Two brackets hold a wooden rail that guides 10 kV leads past a transformer's earthed steel clamp.

Origin: an M10 bolt hole in the clamp's level flange, on its upper face; y points out towards the tank.

- The clamp's upright web stands at y = −24, with a root radius of up to 8. The flange ends at y = 24.
- A welded rib stands 19 to one side of the bolt's axis.
- The rail is 30 wide and rests on top of the bracket, held by a steel M10 at y = 59. The leads run through it on that line, the nearest 36 from the bolt.
- At least 30 of insulation is needed along the surface from leads to clamp.
- The tank's mouth is at y = 94; stay 15 clear of it.
- Load: rail and leads weigh about 1.5 kg, shared by both brackets.
- Hot oil. 1,200 a year.

The bracket is itself part of the insulation, so steel is out. Laminated pressboard is strong enough for a bolted arm and works well in oil. A straight block, sawn and drilled, does the job.

It runs from y = −17 to y = 74. The inner end stays 7 off the web, so its lower edge reaches 1 into a root radius of 8. There the root stands only 8 − √(8² − 1²) = 0.06 above the flange, which the board takes up when it is bolted down, so the edge can stay square. The outer end is flush with the rail and 20 from the tank's mouth. From the flange's tip to the leads' line there are 35 of board, or about 32 to the edge of a lead. The rail's steel bolt bridges part of this, but its washers, 20 across, leave 25 of board to the flange and about 23 of rail to the nearest lead, 48 in all.

The width of 30 matches the rail and leaves 4 to the welded rib. The block is 18 thick, far stiffer than 1.5 kg asks. Both holes are 11, for M10 bolts with a little room to line up the rail.

The model, in OpenSCAD:

```openscad
// Bracket. Reaches from the clamp's flange, at the origin, out under the rail.

$fn = 96;

CLEAR_10 = 11;
CLAMP_HOLE_Y = 113;
LEAD_Y = 172;
CLEAT_W = 30;
ARM_FROM = 96;
ARM_T = 18;

eps = 0.01;

difference() {
    translate([-CLEAT_W / 2, ARM_FROM - CLAMP_HOLE_Y, 0])
        cube([CLEAT_W, LEAD_Y + CLEAT_W / 2 - ARM_FROM, ARM_T]);

    for (y = [0, LEAD_Y - CLAMP_HOLE_Y])
        translate([0, y, -eps])
            cylinder(d = CLEAR_10, h = ARM_T + 2 * eps);
}
```
